This sleeve holds a pair of bearings on an M5 screw, at a set distance from a flat mounting plate, in the belt drives of a wall printer. Taking the plate as datum, the belt's middle is 20 mm away; the bearings have 8 mm bores and inner rings 12.5 mm across, and with the spacer between them they stack to 16 mm. A washer 11.5 mm across and 4 mm thick lies on the outer bearing and passes the screw's clamping force to its inner ring. Two sleeves per machine stand free at their outer end and take 400 N across the axis in service; the third takes 960 N but is supported at both ends. The yearly need is 600.

Half the 16 mm stack lies each side of the belt's middle, so the shoulder stands 12 mm from the plate. Below it the neck is 11.5 mm in diameter. That bears on the bearing's inner ring and stays clear of the outer one.

The free-standing case decides the foot. 400 N at 20 mm is 8 N m, or 56 MPa in the neck. Over its 83 mm² section, the screw must clamp with 4.7 kN to keep the foot closed. An M5 screw at 5.5 N m gives about 5.5 kN, so it must be tightened with a torque wrench.

The seat is 7.99 mm, a close sliding fit in the bearings, and ends 0.5 mm short of the stack. The screw therefore clamps the rings and not the sleeve's tip. The bore is 5.1 mm. Free-cutting steel suits a small turned part, and the foot is faced square in a second step.

The model, in OpenSCAD:

```openscad
// Idler sleeve.

$fn = 96;

EDGE = 0.3;
BEARING_W = 7;
BEARING_RIB = 2;
BEARING_PAIR = 2 * BEARING_W + BEARING_RIB;
SLEEVE_NECK = 11.5;
SLEEVE_SEAT = 7.99;
SLEEVE_BORE = 5.1;
SLEEVE_SHORT = 0.5;
IDLER_STAND = 12;

// A profile of [diameter, z], revolved about z.
module turned(profile) {
    rotate_extrude()
        polygon([for (p = profile) [p[0] / 2, p[1]]]);
}

// The end of a sleeve, from its shoulder to its tip: a little shorter than the rings, so that the screw clamps them.
function bearing_seat(stand) =
    let (tip = stand + BEARING_PAIR - SLEEVE_SHORT)
    [
        [SLEEVE_NECK, stand],
        [SLEEVE_SEAT, stand],
        [SLEEVE_SEAT, tip - EDGE],
        [SLEEVE_SEAT - 2 * EDGE, tip]
    ];

seat = bearing_seat(IDLER_STAND);

turned(concat(
    [[SLEEVE_BORE, 0], [SLEEVE_NECK, 0]],
    seat,
    [[SLEEVE_BORE, seat[len(seat) - 1][1]]]
));
```
